- Closes the service openings in a robot's lower shelf and carries the cargo standing there.
- Datum: the shelf's centre; x across, y along.
- Openings: two, each 216 x 292 mm, centred at y = ±158.
- The shelf's floor is 496 x 696 mm inside its rims, with 2 mm bend radii at their feet. Collars 30 mm in diameter stand at x = ±232.5, y = ±332.5.
- Three lengthwise ribs are welded on top, 678 mm long and 56 mm wide, at x = 0 and ±130. They take the load.
- A foam ring 22 mm wide and 3 mm thick lies underneath, along the lid's edge, and seals when squeezed to 2 mm.
- Fourteen M4 threaded standoffs rise 2 mm above the shelf's floor, at x = ±169, y = 0, ±165.5 and ±331, and at x = ±65, y = ±331. They take the lid's screws and stop it at that height.
- The lid leaves toward the rear between uprights 435 mm apart.
- Load: 50 kg. Coffee and coolant get spilled on it.
- Electronics lie below. 400 a year.

One lid over both openings needs one seal and no joint in the middle. It is 360 x 684 mm. That covers the openings by 72 mm at the sides and 38 mm at the ends, stays 4 mm clear of the rims' bends, and passes between the uprights with 75 mm to spare.

The ribs give the stiffness, so the sheet is only 1.5 mm 5052: about 1 kg, where steel would be 2.9 kg for someone to lift out. It is laser-cut and flat, with 10 mm corners.

Fourteen screws press the foam: five along each side at 165.5 mm pitch, and two more at each end. The end ones sit at x = ±65, in the gaps between the ribs. The side rows at x = ±169 leave room for M4 heads beside the outer ribs. The holes are 5 mm for M4, so that all fourteen find their threads.

CAD program (CadQuery, mm):

```python
"""Service lid."""

import cadquery as cq

LID_W, LID_L, LID_T, LID_R = 360, 684, 1.5, 10  # over the service openings
GASKET_W = 22
RIB_PITCH = 130
CLEAR = {3: 3.4, 4: 4.5, 5: 5.5, 6: 6.6, 8: 9}  # ISO 273 medium


def grid(dx, dy, nx=2, ny=2):
    return [((i - (nx - 1) / 2) * dx, (j - (ny - 1) / 2) * dy) for i in range(nx) for j in range(ny)]


LID_HOLES = grid(LID_W - GASKET_W, (LID_L - GASKET_W) / 4, 2, 5) + grid(RIB_PITCH, LID_L - GASKET_W)

lid = (
    cq.Workplane("XY")
    .rect(LID_W, LID_L)
    .extrude(LID_T)
    .edges("|Z")
    .fillet(LID_R)
    .faces(">Z")
    .workplane(origin=(0, 0, LID_T))
    .pushPoints(LID_HOLES)
    .hole(CLEAR[4] + 0.5)
)

result = lid
```
